On the left end of a loom's take-up roll sits a spur wheel, keyed to a journal of 50. Something must keep the wheel from creeping off the end. That is this part's whole job.

The journal's end is flush with the wheel's hub, which is 84 across. The hub's keyway is 14 wide and reaches 28.8 from the axis. In the journal's centre is an M12 thread, 32 deep, for a hexagon bolt M12 x 30 with a head 18 across flats.

The wheel has straight teeth and gives no steady thrust, so the bolt's clamping force is the load. The roll turns at up to 2 rpm in an oil bath. The bath's cover is 40 away from the journal's end. We build 400 looms a year, with one such place in each.

A standard M12 washer is 24 across. It would lie on the journal alone and hold nothing, so this one has to reach out over the hub.

I make it 64 across. That covers the 50 bore with a ring 7 wide on the hub. The ring bears all round, even past the keyway, whose corners lie 29.6 from the axis. It stays well inside the hub's 84.

The hole is 13.5 for the M12 bolt. At 6 thick the washer leaves 24 of the bolt in the journal, two diameters of thread.

It is a flat ring, so it is laser-cut from C45 plate with no machining. Tumbling takes off the burrs, which would otherwise hold it off the hub or end up in the gears' oil. Blackening is enough protection in an oil bath.

CAD program (build123d, mm):

```python
"""End washer."""

from build123d import *

END_WASHER = (64, 6)
CLEAR = {3: 3.2, 4: 4.5, 5: 5.5, 6: 6.6, 8: 9, 10: 11, 12: 13.5, 16: 17.5}
WAYS = {"+x": (1, 0, 0), "-x": (-1, 0, 0), "+y": (0, 1, 0), "-y": (0, -1, 0), "+z": (0, 0, 1), "-z": (0, 0, -1)}


def discs(diameter, centres=((0, 0),)):
    return Sketch([Face(Wire.make_circle(diameter / 2, Plane((u, v, 0)))) for u, v in centres])


def plane_at(axis, at):
    return {"x": Plane.YZ.offset(at), "y": Plane.XZ.offset(-at), "z": Plane.XY.offset(at)}[axis]


def pad(axis, sketch, start, end, mode=Mode.ADD):
    extrude(plane_at(axis, min(start, end)) * sketch, amount=abs(end - start), dir=WAYS["+" + axis], mode=mode)


def pocket(axis, sketch, start, end):
    pad(axis, sketch, start, end, Mode.SUBTRACT)


def boss(axis, diameter, start, end, centres=((0, 0),)):
    pad(axis, discs(diameter, centres), start, end)


def bore(axis, diameter, start, end, centres=((0, 0),)):
    pocket(axis, discs(diameter, centres), start, end)


def make_ring(inside, outside, width):
    with BuildPart() as part:
        boss("z", outside, 0, width)
        bore("z", inside, 0, width)
    return part.part


result = make_ring(CLEAR[12], *END_WASHER)
```
